A drone's battery is held in its guide by a sprung barb on each side. When the operator presses a button, this piece must push the left barb free.

Origin: pack axis at the guide's front edge; x left, y aft, z up.
- Guide wall: inner face x 35.2, outer face 37.0 to 37.3, with a window from y 14.6 aft, z ±5.
- Barb: tip at x 36.45, y 15 to 17, z ±4; resists with 1 N/mm. Pack's skin: x 34.8.
- Button: axis at y 29, z 18, moving along x; its 6 mm bore ends at x 63.5.
- Keep clear of a web below z −6.5, a leg socket outboard of x 49 below z 6.5, and a tube boss above z 27.

At most 20 N on the button. The pack must also slide out forward while the button is held. −12 to 50 °C; 600 a year.

The button sits 18 mm above the barb, so a single lever would twist. I hang a stiff slider on two parallel leaves, which makes the nub move as far as the button.

The leaves are 1 mm thick, 16 high and 23 long between root and slider. Together they take about 4.5 N/mm. The nub frees the barb after some 1.6 mm, at 7 N plus the barb's own spring. The slider stops on the guide after 2.7 mm, at 12 N and 1.5% strain, so a hard thumb can't overbend it.

Fully pressed, the nub stands 0.8 mm inside the pack's skin. A 25° ramp on its aft side lets the departing pack lift it. A 5.6 mm post takes the button, and a foot on the root is glued to the guide.

It is sintered nylon, printed with the leaves along the layers, where they bend best.

The model, in CadQuery:

```python
"""Port battery release. The brief's origin lies at (0, 292, 115) here; the axes point the same way."""

import math
import cadquery as cq


def box(x0, x1, y0, y1, z0, z1):
    return cq.Workplane("XY", origin=(x0, y0, z0)).box(x1 - x0, y1 - y0, z1 - z0, centered=False)


BARB = 1.3
BATTERY_Z = 115
BATTERY_HALF = 34.8
GUIDE_Y = (292, 321)
BATTERY_BARB_Y = 307
BARB_TIP = BATTERY_HALF + 0.35 + BARB
RELEASE, RELEASE_TRAVEL, RELEASE_POST = (321, 133), 2.7, (5.6, 63.5)  # y and z of the buttons; diameter and end of their posts
NUB_RAMP = 25  # lead-in behind the release's nub, so that the pack comes out while the buttons are held
GUIDE_WALL = 2.5


def make_port_battery_release():
    """A stiff slider on two parallel leaves: its nub moves as far as the button on its post, and pushes the battery's barb out of the guide's window."""
    (front, _), z, wall, (y, high) = GUIDE_Y, BATTERY_Z, BATTERY_HALF + GUIDE_WALL, RELEASE
    inner, outer, bottom, top = wall + RELEASE_TRAVEL, 57, z + 8, z + 24
    tip, face, land = BARB_TIP + 0.25, BATTERY_BARB_Y + 0.3, BATTERY_BARB_Y + 4
    ramp = (inner - tip) / math.tan(math.radians(NUB_RAMP))

    # root and its foot on the guide
    release = box(wall - 0.15, outer, front, front + 3.5, bottom, top)
    release = release.union(box(wall - 0.15, wall + 1.2, front, front + 12, bottom - 4, top))

    # leaves
    for x in (inner, outer - 1):
        release = release.union(box(x, x + 1, front, y, bottom, top))

    # slider; it bottoms on the guide
    slider = (
        cq.Workplane("XZ", origin=(0, y + 3, 0))
        .polyline([(inner, z - 3), (inner + 5, z - 3), (inner + 7.5, bottom), (outer, bottom), (outer, top), (inner, top)])
        .close()
        .extrude(5.5)
    )

    # arm and nub
    arm = (
        cq.Workplane("XY", origin=(0, 0, z - 3))
        .polyline([(tip, face), (inner + 5, face), (inner + 5, y), (inner, y), (inner, land + ramp), (tip, land)])
        .close()
        .extrude(6)
    )

    post = (
        cq.Workplane("YZ", origin=(outer - 1, y, high))
        .circle(RELEASE_POST[0] / 2)
        .extrude(RELEASE_POST[1] - (outer - 1))
    )
    return release.union(slider).union(arm).union(post)


result = make_port_battery_release()
```
